A driverless vehicle steers by a laser scanner at its front. The scanner sits on a removable seat, and this stand lifts the seat above the vehicle's floor plate. A scanner that turns on its stand sends the vehicle off course.

Datum: under the scanner's centre, on the floor plate's top; x across, y forward, mm.

- Floor plate: 6 thick, with slots of 4.4 x 30.4 at x ±68, long side along y. It belongs to a welded chassis.
- Seat: 130 x 80, its underside 61 up. It needs four M4 threads at (±53, ±28) and two slip holes for 4 mm dowels at (±53, 0).
- Seat and scanner weigh 1.1 kg. A hand may knock the scanner's top, 166 up, with 100 N sideways.
- Room: x ±110.
- Dry halls, 200 a year.

An upturned channel gives a flat top and two feet from one piece of sheet. It is laser cut from 4 mm S235 and folded twice, 140 mm wide outside, 80 deep and 61 high. The feet end in tabs 30 mm wide and 5 deep, which drop into the floor plate's slots and stay 1 mm inside its underside. Then the stand is welded to the chassis.

Welding would pull finished holes out of line, and the scanner's heading hangs on them. So the four M4 threads and the two 4.1 mm dowel holes are made only after the chassis is welded. They lie at x ±53, and the bends begin at 62, so the seat is clamped on flat sheet.

A knock of 100 N puts 50 N on each leg. Over 61 mm that is 3 N m. Even if the tab's 30 x 4 mm carried it alone, that would be about 38 MPa.

The model, in CadQuery:

```python
"""Scanner stand."""

import cadquery as cq

LUG_T = 4
PLATE = 6
DOWEL_SLIP = 4.1
TAB_W = 30
BASE_Z = 125  # the floor plate's underside, above the ground
BASE_TOP = BASE_Z + PLATE
SCANNER_Z = 202
SCANNER_W = 80
SEAT_T = 10
SEAT_HOLES_X = 53
SEAT_HOLES_Y = 28
STAND_W = 140
STAND_H = SCANNER_Z - SEAT_T - BASE_TOP
UP = (True, True, False)


def arch(width, height, radius):
    """Block standing on the ground, with its two long top edges rounded."""
    return (
        cq.Workplane("XY")
        .box(width, SCANNER_W, height, centered=UP)
        .edges("|Y and >Z")
        .fillet(radius)
    )


tabs = (
    cq.Workplane("XY", origin=(0, 0, 1 - PLATE))
    .rarray(STAND_W - LUG_T, 1, 2, 1)
    .box(LUG_T, TAB_W, PLATE - 1, centered=UP)
)

stand = (
    arch(STAND_W, STAND_H, 2 * LUG_T)
    .cut(arch(STAND_W - 2 * LUG_T, STAND_H - LUG_T, LUG_T))
    .union(tabs)
)
stand = (
    stand.faces(">Z")
    .workplane(origin=(0, 0, STAND_H))
    .rarray(2 * SEAT_HOLES_X, 2 * SEAT_HOLES_Y, 2, 2)
    .hole(4)
    .faces(">Z")
    .workplane(origin=(0, 0, STAND_H))
    .rarray(2 * SEAT_HOLES_X, 1, 2, 1)
    .hole(DOWEL_SLIP)
)

result = stand
```
